- Mounts a servomotor on a strain wave reducer, in line, and closes the reducer's grease room.
- Datum: the outer face of the reducer's flange, on the common axis.
- Reducer: flange 110 across, with a 70 mm spigot standing 2 mm proud. Eight M4 screws on a 100 circle run through this part and the flange into the housing.
- Motor: 60 mm square flange, 50 mm pilot 3 mm high, four M5 on a 70 circle. Its 14 mm shaft is 30 long and must end 11 mm below the datum. The motor has its own shaft seal.
- The wave generator on that shaft has a 26 mm hub, which rises 0.8 mm above the datum.
- Motor torque peaks at about 2.8 Nm, at up to 4,500 rpm.
- Fresh grease must get in, and old grease out, from the side.
- Under a cover, dry. 400 a year.

A 30 mm shaft that must end 11 mm below the reducer's face puts the motor's face 19 mm above it. The part is therefore a ring 19 thick and 110 across, turned from 6061 bar.

One end has a 70 mm recess, 2.5 deep, over the reducer's spigot. The other has a 50 mm recess, 4 deep, for the motor's pilot. Both are deeper than what enters them, so the flat faces meet first. These two fits keep motor and reducer in line. The floor between them stays 1.7 mm above the generator's hub, and its 30 mm bore lets the shaft through.

The motor's M5 threads are 11.5 deep and stay blind, so no grease leaks along them. The two flat faces have no ring or gasket and are set with flange sealant; the motor's shaft seal shuts the bore. Two 5 mm side ways, opposite each other, lead to the bore and have M6 threads for a nipple and a plug.

The part in build123d (millimetres):

```python
"""Roll motor base. z runs toward the motor, and the datum, the outer face of the reducer's flange, lies at z = 10."""

import math
from collections import namedtuple
from build123d import *

STOCK = 3                                       # machining stock on castings
LEAD = 0.8                                      # lead-in chamfer of seats and spigots
PITCH = {3: 0.5, 4: 0.7, 5: 0.8, 6: 1, 8: 1.25, 10: 1.5, 12: 1.75, 16: 2, 20: 2.5}
CLEAR = {3: 3.4, 4: 4.5, 5: 5.5, 6: 6.6, 8: 9, 10: 11, 12: 13.5, 16: 17.5}
DRILL_POINT = 140
Holes = namedtuple("Holes", "plane spots d depth kind sink fine", defaults=("drill", None, None))  # kind: drill, ream, tap, tap through; sink: counterbore (d, depth); fine: pitch
Seat = namedtuple("Seat", "plane d depth fit", defaults=(True,))                        # a round recess; a fit is H7 and has a lead-in
Land = namedtuple("Land", "plane outline")                                              # a face from which the stock is taken
Arc = namedtuple("Arc", "start end centre radius")                                      # one corner of an outline; radius < 0 turns clockwise


def up(z, x=0, y=0):
    return Plane((x, y, z), (1, 0, 0), (0, 0, 1))


def near(y, x=0, z=0):
    return Plane((x, y, z), (1, 0, 0), (0, -1, 0))


def far(y, x=0, z=0):
    return Plane((x, y, z), (1, 0, 0), (0, 1, 0))


def polar(r, degrees, x=0, y=0):
    return x + r * math.cos(math.radians(degrees)), y + r * math.sin(math.radians(degrees))


def bolt_circle(pcd, count, first=0):
    return [polar(pcd / 2, first + 360 * k / count) for k in range(count)]


def outline(*points):
    """A closed outline through corners (x, y) or (x, y, radius)."""
    arcs = []
    for k, point in enumerate(points):
        here, r = Vector(point[:2]), point[2] if len(point) > 2 else 0
        a, b = ((Vector(points[j % len(points)][:2]) - here).normalized() for j in (k - 1, k + 1))
        half = math.acos(max(-1, min(1, a.dot(b)))) / 2
        back, centre = (r / math.tan(half), here + (a + b).normalized() * (r / math.sin(half))) if r else (0, here)
        arcs.append(Arc(here + a * back, here + b * back, centre, -r if a.cross(b).Z > 0 else r))
    return arcs


def sketch(plane, arcs):
    edges = []
    for arc, following in zip(arcs, arcs[1:] + arcs[:1]):
        if arc.radius:
            edges.append(Edge.make_tangent_arc(arc.start, Vector(0, 0, 1 / arc.radius).cross(arc.start - arc.centre), arc.end))
        if (following.start - arc.end).length > 1e-6:
            edges.append(Edge.make_line(arc.end, following.start))
    return plane * Face(Wire(edges))


def prism(plane, arcs, depth, draft=0, mode=Mode.ADD):
    """Extrudes an outline along the plane's normal, or against it if depth is negative."""
    face, way = sketch(plane, arcs), plane.z_dir * math.copysign(1, depth)
    if draft and face.normal_at().dot(way) < 0:
        face = sketch(plane, [Arc(a.end, a.start, a.centre, -a.radius) for a in reversed(arcs)])
    return extrude(face, abs(depth), dir=way, taper=draft, mode=mode)


def turned(profile, plane=Plane.XY, mode=Mode.ADD):
    """Revolves a half section of (radius, height) or (radius, height, corner radius) about the plane's normal."""
    section = Plane(plane.origin, plane.x_dir, -plane.y_dir)
    return revolve(sketch(section, outline(*profile)), Axis(plane.origin, plane.z_dir), mode=mode)


def steps(outside, inside=(), edge=0.5):
    """Half section of a turned piece from rows (diameter, from, to), with its standing edges chamfered."""
    inside = inside or [(0, outside[0][1], outside[-1][2])]
    points = [Vector(d / 2, z) for d, *ends in outside for z in ends] + [Vector(d / 2, z) for d, *ends in inside for z in ends][::-1]
    section = []
    for k, here in enumerate(points):
        a, b = points[k - 1] - here, points[(k + 1) % len(points)] - here
        size = min(edge, 0.4 * a.length, 0.4 * b.length) if here.X and a.cross(b).Z < 0 else 0
        section += [here + a.normalized() * size, here + b.normalized() * size] if size else [here]
    return [(round(p.X, 3), round(p.Y, 3)) for p in section]


def thread_pitch(holes):
    return holes.fine or PITCH[holes.d]


def pilot(holes):
    """Diameter and full depth of the drill that starts the holes."""
    if holes.kind.startswith("tap"):
        return round(holes.d - thread_pitch(holes) + 0.01, 1), holes.depth + 3 * thread_pitch(holes)
    return (holes.d - 0.3, holes.depth + 2) if holes.kind == "ream" else (holes.d, holes.depth)


def machine(work):
    """Cuts a table of machined features into the piece that is being built."""
    cuts = []
    for feature in work.values():
        if isinstance(feature, Land):
            cuts.append(prism(feature.plane, feature.outline, STOCK + 1.5, mode=Mode.PRIVATE))
        elif isinstance(feature, Seat):
            r, lead = feature.d / 2, LEAD * feature.fit
            mouth = [(r, -lead), (r + lead, 0), (0, 0)] if lead else [(r, 0), (0, 0)]
            cuts.append(turned([(0, -feature.depth), (r, -feature.depth), *mouth], feature.plane, Mode.PRIVATE))
        else:
            (d, depth), r = pilot(feature), feature.d / 2
            section = [(0, -depth - d / 2 / math.tan(math.radians(DRILL_POINT / 2))), (d / 2, -depth)]
            full = feature.depth + (2 * thread_pitch(feature) if feature.kind == "tap through" else 0)
            section += [(d / 2, -full), (r, -full)] if d < feature.d else []
            if feature.sink:
                section += [(r, -feature.sink[1]), (feature.sink[0] / 2, -feature.sink[1])]
            drill = turned([*section, (section[-1][0], 0.5), (0, 0.5)], mode=Mode.PRIVATE)
            cuts += [feature.plane.location * Pos(x, y) * drill for x, y in feature.spots]
    add(cuts, mode=Mode.SUBTRACT)


HD_FLANGE_D = 110
HD_FLANGE_T = 10
HD_SPIGOT_D = 70
HD_CASE_BOLTS = bolt_circle(100, 8, 22.5)
Servo = namedtuple("Servo", "frame flange pilot pcd screw shaft reach key stator brake encoder fins exit")
WRIST_SERVO = Servo(60, 6, 50, 70, 5, 14, 30, (5, 5, 16), 72, 32, 22, 0, (0, 0, -1))


def servo_bolts(servo):
    return bolt_circle(servo.pcd, 4, 45)


ROLL_BASE_TOP = 29
ROLL_BASE = steps([(HD_FLANGE_D, HD_FLANGE_T, ROLL_BASE_TOP)], [(HD_SPIGOT_D, HD_FLANGE_T, 12.5), (30, 12.5, 25), (WRIST_SERVO.pilot, 25, ROLL_BASE_TOP)])
ROLL_BASE_WORK = {"screw holes": Holes(up(ROLL_BASE_TOP), HD_CASE_BOLTS, CLEAR[4], 19),
                  "motor threads": Holes(up(ROLL_BASE_TOP), servo_bolts(WRIST_SERVO), 5, 11.5, "tap")}
ROLL_PORTS = far(HD_FLANGE_D / 2, z=19), near(-HD_FLANGE_D / 2, z=19)
ROLL_BASE_PORTS = {f"{use} {name}": Holes(port, [(0, 0)], *size) for use, port in zip(("nipple", "plug"), ROLL_PORTS) for name, size in (("thread", (6, 8, "tap")), ("way", (5, 42)))}
profile = ROLL_BASE
work = ROLL_BASE_WORK | ROLL_BASE_PORTS

with BuildPart() as piece:
    turned(profile)
    if work:
        machine(work)

result = piece.part
```
